The hose of a vacuum cleaner plugs into this part on the front of the tank. The datum is where the inlet's horizontal axis meets the tank's outside; outward is positive.

- Tank wall: upright, 147 mm outside radius, 0.5 mm steel, with a 53 mm hole and four 4 mm holes on a 45 mm square.
- Inside, a deflector is clamped by the same four screws, 3.5 × 13 mm. They come from inside, with their heads at −6 mm. Its tube has a 52 mm bore at the wall, narrows 0.6° a side and is closed all round to −30 mm. The stream must be led that far.
- Hose cuff: slides 18 mm onto a 54 mm spigot and hooks on a 5 mm pin, 2.5 mm proud on top, 9 mm behind the mouth.
- Clear bore at least 45 mm.
- The hose pulls with 15 N from any side; water at 60 °C.
- 100,000 a year.

One PP injection moulding does it all: spigot, pin, flange and inner tube. PP stands water at 60 °C. The mould parts along the tank's curve, the bore sits on a core, and a slide forms the pin.

- The flange is 2.5 mm thick and curved to the 147 mm wall, so the screws clamp it flat against the sheet.
- A 57 mm collar, 10 mm high, carries the screw bosses. Their blind holes start at 2.8 mm and stop 1.5 mm short of the outside, so no water comes through. The screws get nearly 9 mm of thread.
- The spigot runs from the collar to 29 mm out, which gives the cuff 19 mm.
- The bore tapers from 50 mm at the mouth to 48 mm at the inner end, 1° a side, so the long core pulls out.
- The inner tube reaches −30 mm with 0.15 mm play a side in the deflector. It is only 1.3 to 1.6 mm thick, but carries no hose load.

CAD program (FreeCAD, mm):

```python
"""Inlet socket, drawn with its mouth up: z runs outward from the datum, and y runs up the tank."""

from math import radians, sqrt, tan
import FreeCAD as App
import Part
from FreeCAD import Vector

WALL = 2.5
PLAY = 0.3
DRAFT, LEAST = 1, 0.6  # degrees on the collar, pin and bore, and on the spigot, inner tube and screw holes
SMALL_PILOT = 2.8
SMALL_BOSS = 7.5
TANK_R = 147
PORT_D, PORT_BORE, PIN_D, PIN_H, PIN_BACK = 54, 50, 5, 2.5, 9
INLET_L = 29
COLLAR_D = 57
COLLAR_L = 10
INLET_PITCH = 45
FLANGE_W = 52
FLANGE_BOW = 3.5
SPIGOT_D = 52
SPIGOT_L = 30
PAD_Z = 6

ORIGIN, X_AXIS, Z_AXIS = Vector(0, 0, 0), Vector(1, 0, 0), Vector(0, 0, 1)


def lean(height, angle=DRAFT):
    return height * tan(radians(angle))


def post(d, h, angle=DRAFT):
    """A drafted round, d across where it is placed, that widens over h (downward if negative)."""
    way = Vector(0, 0, 1 if h > 0 else -1)
    return Part.makeCone(d / 2, d / 2 + lean(abs(h), angle), abs(h), ORIGIN, way)


def cored(d, h):
    """A hole that is d across at its mouth and narrows over h."""
    return post(d, h, -LEAST)


def tank_side(r):
    """The tank's round wall, as the inlet pieces meet it."""
    wall = Part.makeCylinder(r, 2 * PORT_D, Vector(0, 0, -PORT_D))
    return wall.rotated(ORIGIN, X_AXIS, 90).translated(Vector(0, 0, -TANK_R))


def slot(length, width, z):
    """A round-ended outline along x, length over its ends."""
    r = width / 2
    x = length / 2 - r
    a, b = Vector(-x, -r, z), Vector(x, -r, z)
    c, d = Vector(x, r, z), Vector(-x, r, z)
    return Part.Wire([
        Part.LineSegment(a, b).toShape(),
        Part.Arc(b, Vector(x + r, 0, z), c).toShape(),
        Part.LineSegment(c, d).toShape(),
        Part.Arc(d, Vector(-x - r, 0, z), a).toShape(),
    ])


def screw_arm(turn):
    """A drafted bar across the collar that ends in two screw bosses."""
    length = INLET_PITCH * sqrt(2) + SMALL_BOSS
    spread = 2 * lean(2 * COLLAR_L)
    top = slot(length, SMALL_BOSS, COLLAR_L)
    bottom = slot(length + spread, SMALL_BOSS + spread, -COLLAR_L)
    return Part.makeLoft([top, bottom], True, True).rotated(ORIGIN, Z_AXIS, turn)


half, bow = FLANGE_W / 2, FLANGE_W / 2 + FLANGE_BOW
outline = [
    (-half, half), (0, bow),
    (half, half), (bow, 0),
    (half, -half), (0, -bow),
    (-half, -half), (-bow, 0),
    (-half, half),
]
points = [Vector(x, y, -PAD_Z) for x, y in outline]
sides = [Part.Arc(*points[i:i + 3]).toShape() for i in (0, 2, 4, 6)]
socket = Part.Face(Part.Wire(sides)).extrude(Vector(0, 0, 2 * PAD_Z))
corners = [e for e in socket.Edges if e.BoundBox.ZLength > PAD_Z]
socket = socket.makeFillet(4.5, corners).common(tank_side(TANK_R + WALL))

# turned so that the cone's seam lies inside a screw arm
collar = post(COLLAR_D, -2 * COLLAR_L).rotated(ORIGIN, Z_AXIS, 45).translated(Vector(0, 0, COLLAR_L))
for turn in (45, -45):
    collar = collar.fuse(screw_arm(turn))
socket = socket.fuse(collar.removeSplitter()).cut(tank_side(TANK_R))

port = post(PORT_D, INLET_L - COLLAR_L, -LEAST).translated(Vector(0, 0, COLLAR_L))
spigot = post(SPIGOT_D - PLAY, -SPIGOT_L - 1, -LEAST).translated(Vector(0, 0, 1))
pin = (
    post(PIN_D, 2 * PIN_H)
    .rotated(ORIGIN, X_AXIS, 90)
    .translated(Vector(0, PORT_D / 2 + PIN_H, INLET_L - PIN_BACK))
)
bore = post(PORT_BORE, -INLET_L - SPIGOT_L, -DRAFT).translated(Vector(0, 0, INLET_L))
pilot = cored(SMALL_PILOT, COLLAR_L + 1)
pilots = [
    pilot.translated(Vector(x, y, -WALL))
    for x in (-INLET_PITCH / 2, INLET_PITCH / 2)
    for y in (-INLET_PITCH / 2, INLET_PITCH / 2)
]

result = socket.fuse(port).fuse(spigot).fuse(pin).cut(bore).cut(pilots).removeSplitter()
Part.show(result)
```
